Where a landing leg joins the arm of our quadcopter, the arm is only a square tube with an 18.6 mm opening, rounded to 1.8 mm in its corners, and 0.7 mm walls. Design the filling for it.

Datum is the leg's axis. Two threaded sleeves, 5 mm across, run through the tube from top to bottom, 9.5 mm to each side along the arm. The leg's flange, 26 mm along the arm and 15 across, is screwed to them from below. A hard landing brings 8 N m there and pulls each sleeve down with 570 N.

Three 1.5 mm motor wires pass beside the sleeves, stacked 3.5 mm apart. A socket in the tube's side begins 12.2 mm outboard of the leg and reaches to 4.5 mm from the tube's axis. The part has to go in from the tube's outer end. Yearly need: 400.

570 N on a 5 mm sleeve is too much to leave to two bonds in 0.7 mm sheet. The block grips each sleeve over 18.2 mm of height, which gives π x 5 x 18.2 = 286 mm² of glue and only 2 MPa.

Two solid bulkheads, each 8 mm thick and 18.2 mm square, hold the sleeves and back the tube's walls above the flange. Between them a 0.8 mm spine is enough. Over the bulkheads it is 24 mm long, so they end just short of the motor's socket. The 7.5 mm bosses round the sleeves stand out 1.25 mm further, but pass beside the socket.

Each side has a way 2.6 mm wide and 9.4 mm high, since three wires at 3.5 mm pitch stand 8.5 mm tall. With a way on both sides the block can go in either way round. It is printed in PA12, and its bulkheads' edges are chamfered to start easily in the tube.

The part in CadQuery (millimetres):

```python
"""Leg block. Backs the tube's walls over the leg's flange and holds both its sleeves. It is pushed in from the tip, pinned by the sleeves, and bonded all round.

x runs outward along the arm from the centre of the aircraft, so the leg's axis stands at x = 343.5; y = z = 0 is the tube's axis, and z points up."""

import cadquery as cq

ARM = 20
ARM_CORNER = 2.5
ARM_TIP = 435
ARM_WALL = 0.7
LEG_R, LEG_BOLT = 343.5, 9.5
LEG_BOLTS = (LEG_R - LEG_BOLT, LEG_R + LEG_BOLT)
SLEEVE_D = 5
PRINT_PLAY = 0.2
CORE, CORE_CORNER = ARM - 2 * ARM_WALL - 2 * PRINT_PLAY, ARM_CORNER - ARM_WALL  # the inserts in the tube
CORE_BOSS = 7.5
SKIN = 0.8
LEG_BULKHEAD, LEG_BLOCK_L, LEG_WAY = 8, 24, (2.6, 9.4)
LANE = (SLEEVE_D + ARM) / 4 - ARM_WALL / 2  # middle of the wires' way on each side of the sleeves
EDGE = 0.3


def pair(x, y):
    return [(-x, y), (x, y)]


def along_arm(radii):
    return [(r, 0) for r in radii]


def wire_ways(way):
    return cq.Workplane("YZ").pushPoints(pair(LANE, 0)).rect(*way).extrude(ARM_TIP).edges("|X").fillet(1)


bolts = LEG_BOLTS
bulkheads = [(LEG_R + side * (LEG_BLOCK_L - LEG_BULKHEAD) / 2, LEG_BULKHEAD) for side in (-1, 1)]
way = LEG_WAY

block = (
    cq.Workplane("XY")
    .center(sum(bolts) / 2, 0)
    .rect(bolts[1] - bolts[0], SKIN)
    .extrude(CORE / 2, both=True)
)
bosses = cq.Workplane("XY").pushPoints(along_arm(bolts)).circle(CORE_BOSS / 2).extrude(CORE / 2, both=True)
block = block.union(bosses)

for x, thick in bulkheads:
    bulkhead = (
        cq.Workplane("XY")
        .box(thick, CORE, CORE)
        .edges("|X")
        .fillet(CORE_CORNER)
        .faces("<X or >X")
        .edges()
        .chamfer(EDGE)
        .translate((x, 0, 0))
    )
    block = block.union(bulkhead)

holes = (
    cq.Workplane("XY")
    .pushPoints(along_arm(bolts))
    .circle(SLEEVE_D / 2 + PRINT_PLAY)
    .extrude(CORE, both=True)
)

result = block.cut(holes).cut(wire_ways(way))
```
